- Closes the gap between the deck of a demolition machine's upper body and the plastic hood above it, one on each flank.
- Datum: the deck's top face, and the slew axis with x forward.
- The deck is 25 mm thick; its straight edge lies 382 mm from the middle.
- The hood's lower edge hangs 22 mm above the deck, its outer face 386 mm from the middle. It must not rest on this part. It is of ASA, and hangs by 16 mm holes on 12 mm collars, the lowest about 280 mm above that edge.
- Behind, the counterweight begins at x = −455. In front, a corner plate ends in an arc of 433 mm radius about x = 672, 119 mm below the datum.
- Rubble strikes it; rain and spilt oil must run off the deck.
- 200 a year.

A flat strip on the deck's edge does the job. It is 4 mm S355, so its outer face lies at 386 mm, flush with the hood and with no ledge for rubble to catch.

It is 43 mm high. The lower 25 mm covers the deck's whole edge and gives a long weld; the upper 18 mm stops 4 mm below the hood. The hood can sink 2 mm on its collars, and 40 K of heat lengthens it downward by another 1 mm, so 1 mm stays free. A strip 2 mm higher would be 1 mm too high, and the hood would come to rest on it. The rear end keeps 7 mm from the counterweight. The front end is cut on a slant that follows the corner plate's arc with a few millimetres to spare.

Two slits, 6 mm wide, run from the top edge to 12 mm below the deck's face, so water drains over the deck's edge. There is also a 7 mm hole near the front. Everything is one laser cut without bends, and the same piece fits both flanks.

The model, in CadQuery:

```python
"""Sill. x runs forward from the slew axis, y up from the floor, with the deck's top face at y = 597; z = 0 is the middle of the sheet."""

import math
import cadquery as cq

FRAME_TOP = 501
SEAT_T = 20
SEAT_RECESS = 2
RING_Z = FRAME_TOP + SEAT_T - SEAT_RECESS
RING_HEIGHT = 56
DECK_T = 25
DECK_RECESS = 3
SILL_T = 4
SILL_TOP = 615
DECK_Z = RING_Z + RING_HEIGHT - DECK_RECESS
DECK_TOP = DECK_Z + DECK_T
HOOD_BOTTOM = SILL_TOP + 4  # the hood sinks 2 on its collars, and heat lengthens it by 1
HOOD_EDGE = [(-452, HOOD_BOTTOM), (-492, 799), (-514, 973), (-500, 1098), (-489, 1100, 8), (-489, 1260)]
CORNER_CENTRE = (672, 478)
CORNER_R = 433

SILL_FRONT, SILL_SLITS = CORNER_CENTRE[0] - CORNER_R + 6, (-240, 100)

top = CORNER_CENTRE[0] - math.sqrt((CORNER_R + 1) ** 2 - (SILL_TOP - CORNER_CENTRE[1]) ** 2)
corners = [(HOOD_EDGE[0][0] + 4, DECK_Z), (SILL_FRONT, DECK_Z), (top - 2, SILL_TOP), (HOOD_EDGE[0][0] + 4, SILL_TOP)]

slit_bottom, slit_top = DECK_TOP - 12, SILL_TOP + 5
slits = (
    cq.Workplane("XY")
    .workplane(offset=-SILL_T)
    .pushPoints([(x, (slit_bottom + slit_top) / 2) for x in SILL_SLITS])
    .rect(6, slit_top - slit_bottom)
    .extrude(2 * SILL_T)
    .edges("|Z")
    .fillet(2.5)
)

result = (
    cq.Workplane("XY")
    .polyline(corners)
    .close()
    .moveTo(SILL_FRONT - 8, SILL_TOP - 10)
    .circle(7 / 2)
    .extrude(SILL_T / 2, both=True)
    .cut(slits)
)
```
